- Job: hold the removable rear wall of a machine's drive housing at one rear corner, so that a gear motor can be taken out backward.
- Datum: the inner corner between side wall and rear wall, on the base plate's top.
- Side wall: steel, 3.42 mm thick, ending flush with the rear wall's inner face.
- Rear wall: steel, 3.42 mm thick, about 3 kg. It has 5.5 mm holes 10 mm from the side wall's inner face, 30 and 170 mm up, for M5 x 10 button-head screws.
- Above: a frame's underside lies 214 mm up.
- Room: the gear motor passes 34 mm from the side wall; stay within 30 mm of it.
- Load: the wall's weight and a hand's pull. The screws are undone at each drive service.
- Indoors, powder dust. 1,200 a year.

The side wall's 3.42 mm edge is too thin to take an M5 thread, so the corner needs a thicker piece behind the rear wall. A 20 x 12 mm flat bar in S235 does it. Sawn to 214 mm, it fills the height between base and frame and can be welded to the side wall along its length.

Its 20 mm width puts the two tapped holes on the bar's centreline, 10 mm from the side wall, and leaves 14 mm to the passing gear motor. Of the screw's 10 mm, 3.4 are in the wall and 6.6 in the bar, which is 1.3 diameters of thread. The 12 mm depth lets the holes be tapped right through, so no screw bottoms and coating residue can be driven out.

Saw, drill and tap are all it takes.

CAD program (CadQuery, mm):

```python
"""Corner bar. z runs up from the base plate's top and +y points to the rear wall; the origin is the middle of the bar's foot, 10 mm from the side wall and 6 mm from the rear wall."""

import cadquery as cq

DECK = 7.94
PLINTH_TOP = 100
HOUSING_TOP = 322
HOUSING_H = HOUSING_TOP - PLINTH_TOP
CORNER_BAR, REAR_SCREWS_Z = (20, 12), (130, 270)

bar = cq.Workplane("XY").box(*CORNER_BAR, HOUSING_H - DECK, centered=(True, True, False))
screw_holes = (
    cq.Workplane("XZ")
    .pushPoints([(0, z - PLINTH_TOP) for z in REAR_SCREWS_Z])
    .circle(5 / 2)
    .extrude(CORNER_BAR[1], both=True)
)

result = bar.cut(screw_holes)
```
